The turning head of a robot's coupling must lock at every quarter turn. This part closes the head's underside and takes the lock. An 8 mm bolt, fixed beside the head and parallel to its axis, rises 78 mm from that axis and enters from below by just under 5 mm; the four locked positions lie midway between the spring plungers. The lock must hold 40 Nm.

Four sprung plungers, two of them the coupling's pins, sit 60 mm from the axis, every 90°. Each has a 10 mm shank that slides down through this part, a spring that stands on its upper face with up to 80 N, and a steel cup with a 13 mm neck that stops against its lower face. Above is a 168 mm drum, held by four M5 screws from the top at ±28 and ±66 mm. A 76 mm column that doesn't turn passes through the middle, and the whole head sinks through a 174 mm opening. Drips from produce reach it. Quantity: 50 a year.

Everything here is a hole or notch in one plane, so a flat ring, laser-cut from 5 mm sheet, does it all. Stainless 304 suits the drips, and has no plating for the bolt and the cups to wear through.

The four notches are 8.5 mm wide and open at the rim, which leaves 0.25 mm each side of the bolt, or about 0.2° of play each way. At 40 Nm the bolt pushes with 40 / 0.078 = 513 N. The notch's flank is flat, so the round bolt, less the 0.5 mm chamfer at its tip, meets it along a line 4.2 mm long, where the pressure peaks at some 1000 MPa (Hertz). 304 yields at about 210 MPa, so the flank beds in until it bears at about three times that, 630 MPa, on a strip 513 / (630 × 4.2) = 0.19 mm wide. Under an 8 mm bolt such a strip is only 0.001 mm deep: the lock holds, and its play hardly grows.

The plunger holes are 10.8 mm: 0.4 mm clear of the shanks all round, yet small enough to stop a 13 mm neck below and carry a spring above. The M5 holes are tapped through the ring, so no nuts hang below. The outside matches the drum's 168 mm and clears the opening by 3 mm. The 84 mm bore clears the column by 4 mm.

The model, in CadQuery:

```python
"""Index ring."""

import cadquery as cq

SIDES = (-1, 1)  # left, right
DRUM_D = 168
INDEX_T = 5
INDEX_BORE = 84
DRUM_SCREWS = (56, 132)
TAIL_D = 10
PIN_Y = 60
LOCK_R = 78
LOCK_ANGLE = -45
LOCK_BOLT = 8

PINS, PLUNGERS = [(0, s * PIN_Y) for s in SIDES], [(s * PIN_Y, 0) for s in SIDES]

index = cq.Workplane("XY").circle(DRUM_D / 2).circle(INDEX_BORE / 2).extrude(INDEX_T)
index = (
    index.faces(">Z")
    .workplane(origin=(0, 0, INDEX_T))
    .polarArray(DRUM_D / 2, LOCK_ANGLE, 360, 4)  # notches for the lock
    .slot2D(DRUM_D - 2 * LOCK_R + 2 + LOCK_BOLT + 0.5, LOCK_BOLT + 0.5)
    .cutBlind(-INDEX_T)
    .pushPoints(PINS + PLUNGERS)
    .hole(TAIL_D + 2 * 0.4)
    .rarray(*DRUM_SCREWS, 2, 2)
    .hole(5)
)

result = index
```
